Four screw heads show in the side covers of a pool cleaner, each at the bottom of a round cup, and each needs a lid that service staff can prise off and put back. Measured from the flat face round the cup, the bore is 21 mm, the floor lies 5.3 mm down and is 2.5 mm thick, and the screw head fills the middle 10 mm. Two slots go through the floor on opposite sides, from 8 to 9.9 mm off the axis and 5.8 mm wide, with 3.2 mm of free space behind the floor, up to the wheel's turning hub and bearing. The face is sunk 3 mm under the cover's outermost surface, and nothing should stand out beyond that. It sees sun, pool water and scrapes along walls; 80,000 a year are wanted.

Prising off without damage rules out glue and square barbs. The cap is a disc with two sprung legs that go through the floor's slots and catch behind it, and their barbs slope both ways, so a blade under the rim pulls them out again.

The disc is 29 mm across, which covers the 21 mm bore with a broad edge, and 1.8 mm thick, so it stays 1.2 mm inside the outermost surface. Its edge is chamfered 0.7 mm. A flat underside would lie on the face with only about 0.16 mm of play, which gives a blade no proper way in. So the underside has a notch at the rim, in line with one leg: 8 mm wide, 0.6 mm high and 2.5 mm deep, which ends 1.5 mm short of the bore. Over it the disc is still 1.2 mm thick, and 0.5 mm at the chamfered edge.

Each leg is 5.2 mm wide and 1.35 mm thick at its root. It ends 10.1 mm below the face, 0.9 mm short of the turning wheel. The barb overlaps the slot by 0.55 mm. Bending a leg that far over about 8.3 mm strains it by 1.5 × 1.35 × 0.55 / 8.3² = 1.6 %, which ASA takes repeatedly. ASA also keeps its colour in the sun.

The part is injection moulded. Two small slides free the barbs.

The model, in build123d:

```python
"""Hub cap."""

from functools import cache
from math import hypot, radians, tan
from build123d import *

DRAFT = 0.7  # ribs, bosses and bores
SIDE_PANEL_X = 198
HUB_CAP_D, HUB_CAP_T = 29, 1.8
RIGHT = (1, 0, 0)
ON_BASE = (Align.CENTER, Align.CENTER, Align.MIN)


def outline(x0, x1, y0, y1, z, r=0, slope=0):
    """A rectangle with round corners, on a plane that is z high at y = 0 and rises forward by slope."""
    y, length = (y0 + y1) / 2, (y1 - y0) * hypot(1, slope)
    with BuildSketch(Plane(((x0 + x1) / 2, y, z + slope * y), RIGHT, (0, -slope, 1))) as sketch:
        RectangleRounded(abs(x1 - x0), length, r) if r > 0 else Rectangle(abs(x1 - x0), length)
    return sketch.sketch.face().outer_wire()


def skin(wires, ruled=True):
    return Solid.make_loft(list(wires), ruled)


def block(x0, x1, y0, y1, z0, z1, r=0, draft=DRAFT):
    """A pad or rib that has its size at z0 and narrows by draft toward z1."""
    (x0, x1), lean = sorted((x0, x1)), abs(z1 - z0) * tan(radians(draft))
    return skin([outline(x0, x1, y0, y1, z0, r), outline(x0 + lean, x1 - lean, y0 + lean, y1 - lean, z1, r and r - lean)])


def figure(corners, plane=Plane.XY, inset=0):
    """A polygon through (u, v) or (u, v, radius), anticlockwise, moved inward by inset."""
    points, moved = [Vector(*c[:2]) for c in corners], []
    for before, here, after in zip(points[-1:] + points, points, points[1:] + points[:1]):
        a, b = ((q - p).normalized().rotate(Axis.Z, 90) for p, q in ((before, here), (here, after)))
        moved.append(here + (a + b) * (inset / (1 + a.dot(b))))
    with BuildSketch() as sketch:
        Polygon(*moved, align=None)
        for corner, at in zip(corners, moved):
            if len(corner) > 2:
                fillet(sketch.vertices().sort_by_distance(at)[0], corner[2])
    return plane * sketch.sketch.face().outer_wire()


def prism(corners, plane, start, end, draft=0):
    """That polygon drawn out along the plane's normal, narrowing by draft toward the end."""
    if not draft:
        return Solid.extrude(Face(figure(corners, plane.offset(start))), plane.z_dir * (end - start))
    return skin([figure(corners, plane.offset(start)), figure(corners, plane.offset(end), abs(end - start) * tan(radians(draft)))])


def both(*solids):
    """These features and their mirror images on the left."""
    return [*solids, *(s.mirror(Plane.YZ) for s in solids)]


CUP_X = 190.2
CUP_R = 10.4


@cache
def make_hub_cap():
    """Its barbs slope both ways, so that it can be prised off the side screw."""
    r, catch = CUP_R - 0.6, CUP_X - 0.1 - SIDE_PANEL_X
    with BuildPart() as part:
        Cylinder(HUB_CAP_D / 2, HUB_CAP_T, align=ON_BASE)
        chamfer(part.edges().sort_by(Axis.Z)[-1], 0.7)
        # A notch in line with one leg lets a blade in under the rim
        add(block(HUB_CAP_D / 2 - 2.5, HUB_CAP_D / 2 + 1, -4, 4, 0, 0.6), mode=Mode.SUBTRACT)
        leg = prism([(r - 1.35, 0.5), (r - 1, catch - 2.2), (r - 0.2, catch - 2.2), (r + 0.65, catch - 0.7), (r + 0.65, catch - 0.4), (r, catch),
                     (r, 0.5)], Plane.XZ, -3, 3)
        add(both(leg & block(-20, 20, -2.6, 2.6, 1, -12)))
    return part.part


result = make_hub_cap()
```
